- Blends two buffers in a stream of up to 120 mL/min at up to 5 MPa; working volume about 1 mL.
- A loose magnetic bar, 15 long and 6 thick, stirs it. Magnets turn behind it, 0.5 mm under the housing's face, in an opening 24.2 across.
- Datum: housing's face z = 0; z points to the front and y up. The housing is 50 across, with M3 threads on a 20.5 mm square.
- A cap screws in from the front (M20 × 1.5, thread from z 18.6 to 25). Its 15.9 mm spigot reaches down to z 10, with an O-ring at z 11.5 to 13.5 for a 16 mm bore, and an 18 mm shoulder stops it at z 15.5.
- Inlet: 10-32 coned fitting for 1/16 inch tube, from below. The outlet is in the cap.
- Salt buffers, 1 M sodium hydroxide and 20% ethanol pass through.
- Quantity: 600 a year.

The magnets must work through the floor, so it has to be thin and non-magnetic, yet it spans an opening at 5 MPa. PEEK does this and resists all three liquids. I turn the chamber from rod.

The floor is 3 mm thick. As a clamped disc of 8 mm radius it sees 0.75 × 5 × (8/3)² = 27 MPa, well below PEEK's strength, and bends by about 0.03 mm towards magnets 0.5 mm away.

A 16 mm bore gives the bar 0.5 mm at each end. Up to the cap the space is 7 mm high, or 1.4 mL, and about 1 mL with the bar inside. The bore widens at its mouth so that the cap's O-ring slides in uncut. A step above it stops the cap's shoulder, so the volume is the same each time.

The inlet enters low, at z 6.5, through a 1 mm passage level with the bar. Four sunk M3 screws hold the chamber from the front, outside the cap's thread.

The part in OpenSCAD (millimetres):

```openscad
// Mixer chamber.

$fn = 96;
eps = 0.01;

NOSE = [50, 16];
STATOR_SCREWS = [for (x = [-10.25, 10.25], y = [-10.25, 10.25]) [x, y]];
SCREW_SEAT = 18.5;
FINE_PASSAGE = 1;
MIXER_H = 25;
MIXER_BORE = 16;
MIXER_FLOOR = 3;
MIXER_STEP = 15.5;
MIXER_PORT_Z = 6.5;

function flat_port(d, core, thread, depth) =
    [[d, 2], [d, -thread], [core, -thread], [core, -depth]];

FINE = [4.83, 0.794, 4.05, 5, 6.2];  // diameter, pitch, core, thread, core depth
CONE = 9.5;
PILOT = [1.65, 12];
FINE_PORT = concat(
    flat_port(FINE[0], FINE[2], FINE[3], FINE[4]),
    [[PILOT[0], -CONE], [PILOT[0], -PILOT[1]]]
);
MIXER_ROOM = [
    [MIXER_BORE, MIXER_FLOOR],
    [MIXER_BORE, MIXER_STEP - 1.2],
    [16.8, MIXER_STEP],
    [18.5, MIXER_STEP],
    [18.5, 18],
    [20, 18],
    [20, MIXER_H + eps]
];

// Revolves [diameter, z] steps about z.
module turned(steps) {
    rotate_extrude()
        polygon(concat(
            [[0, steps[0][1]]],
            [for (s = steps) [s[0] / 2, s[1]]],
            [[0, steps[len(steps) - 1][1]]]
        ));
}

module barrel(d, z0, z1) {
    translate([0, 0, z0])
        cylinder(d = d, h = z1 - z0);
}

// Places children on a radius, with their z pointing outwards.
module radial(angle, r, z) {
    rotate([0, 0, angle])
        translate([r, 0, z])
            rotate([0, 90, 0])
                children();
}

module screw_seats(top) {
    for (p = STATOR_SCREWS)
        translate([p[0], p[1], 0])
            turned([[3.4, -eps], [3.4, SCREW_SEAT], [7, SCREW_SEAT], [7, top + eps]]);
}

module chamber() {
    difference() {
        barrel(NOSE[0], 0, MIXER_H, $fn = 192);
        turned(MIXER_ROOM);
        screw_seats(MIXER_H);
        radial(270, NOSE[0] / 2, MIXER_PORT_Z) {
            turned(FINE_PORT);
            barrel(FINE_PASSAGE, -NOSE[0] / 2, 0);
        }
    }
}

chamber();
```
